- A rail along the right side of a compressor cabinet, bridging two uprights. It carries the electrical chassis and holds the roof cover.
- Datum: front support's screw axis, on the support's face; x back, y outward, z up, in mm.
- Supports: M4 threads at x 0 and 470.
- Chassis: its flat floor lies on the rail from x 209 back, its side wall at y 12. M4 screws come down at x 294 and 470.
- Under that floor hang two nuts, 7.9 in diameter and 2 high, at x 220 and 268, y 0.
- Roof cover: M4 screws come inward at x 10 and 232, z 23.5; the side plane is y 21.1.
- An M5 earth stud is needed at x 94, y 0.
- Room: x −11 to 490.
- Load: 243 N at x 209 from the roof and an estimated 160 N of electrics at x 330.
- 2,000 a year.

The load sits in mid-span, so bending decides the section. A flat strip 33 mm wide would fold under it. I bend 1.52 mm DC01 into an angle, 33 mm across and 35.5 high, 490 long, laser cut and powder coated.

The weakest place is beside the cover's rear screw hole. The moment there is 183 N × 232 mm − 243 N × 23 mm = 36.9 N m. On 0.42 cm³ that makes 88 MPa, against at least 140 MPa at yield.

The upright leg stands outside the chassis wall, on the side plane, where it also takes the cover's screws. The lower leg is the shelf for the chassis floor.

Two 9 mm holes in the shelf let the hanging nuts drop in with 0.55 mm all round. Without them the chassis would stand on its nuts. The chassis screw at x 294 and both cover screws have clinch nuts, and a 5 mm hole takes the pressed-in earth stud.

The model, in OpenSCAD:

```openscad
// Right rail, in the cabinet's axes, which run the same way as the brief's.
// The brief's datum lies here at x -224, y 223, z 513.48.

$fn = 96;

CHASSIS_Z = 515;
FRAME_T = 1.52;
SKIN_T = 0.91;
SIDE_Y = 245;
FRAME_Y = SIDE_Y - SKIN_T;
POST_TOP = CHASSIS_Z - FRAME_T;
RAIL_X = [-232, 258];
RAIL_TOP = 549;
RAIL_FLANGE = 33;
RAIL_SCREW_Y = 223;
TRANSFORMER_X = 20;
TRANSFORMER_HOLE_PITCH = 48;
RAIL_EARTH_X = -130;
CLINCH_4 = 5.4;  // shank
CLEAR_4 = 4.8;
CLEAR_8 = 9;
COVER_SCREW_X = [-214, 8];
COVER_SCREW_Z = 537;
POST_SCREW_X = 246;
FRONT_SCREW_X = -224;
CHASSIS_SCREW_X = 70;
eps = 1;

function arc(middle, r, from, to, steps = $fn / 4) =
    [for (i = [0 : steps])
        let (a = from + (to - from) * i / steps)
        middle + r * [cos(a), sin(a)]];

// The folded section, in y and z. The bend has an inside radius of one thickness.
module section() {
    bend = [FRAME_Y - 2 * FRAME_T, POST_TOP + 2 * FRAME_T];
    polygon(concat(
        [[FRAME_Y - RAIL_FLANGE, POST_TOP]],
        arc(bend, 2 * FRAME_T, -90, 0),
        [[FRAME_Y, RAIL_TOP], [FRAME_Y - FRAME_T, RAIL_TOP]],
        arc(bend, FRAME_T, 0, -90),
        [[FRAME_Y - RAIL_FLANGE, CHASSIS_Z]]
    ));
}

// Holes through the flange, along its screw line.
module flange_holes(d, places) {
    for (x = places)
        translate([x, RAIL_SCREW_Y, POST_TOP - eps])
            cylinder(d = d, h = FRAME_T + 2 * eps);
}

// Holes through the upright wall.
module wall_holes(d, places, z) {
    for (x = places)
        translate([x, FRAME_Y + eps, z])
            rotate([90, 0, 0])
                cylinder(d = d, h = FRAME_T + 2 * eps);
}

difference() {
    translate([RAIL_X[0], 0, 0])
        rotate([90, 0, 90])
            linear_extrude(RAIL_X[1] - RAIL_X[0])
                section();

    // top cover
    wall_holes(CLINCH_4, COVER_SCREW_X, COVER_SCREW_Z);
    // rail earth
    flange_holes(5, [RAIL_EARTH_X]);
    // screws into the front and rear supports
    flange_holes(CLEAR_4, [FRONT_SCREW_X, POST_SCREW_X]);
    // chassis
    flange_holes(CLINCH_4, [CHASSIS_SCREW_X]);
    // room for the transformers' nuts, which hang under the chassis floor
    flange_holes(CLEAR_8, [for (side = [-1, 1]) TRANSFORMER_X + side * TRANSFORMER_HOLE_PITCH / 2]);
}
```
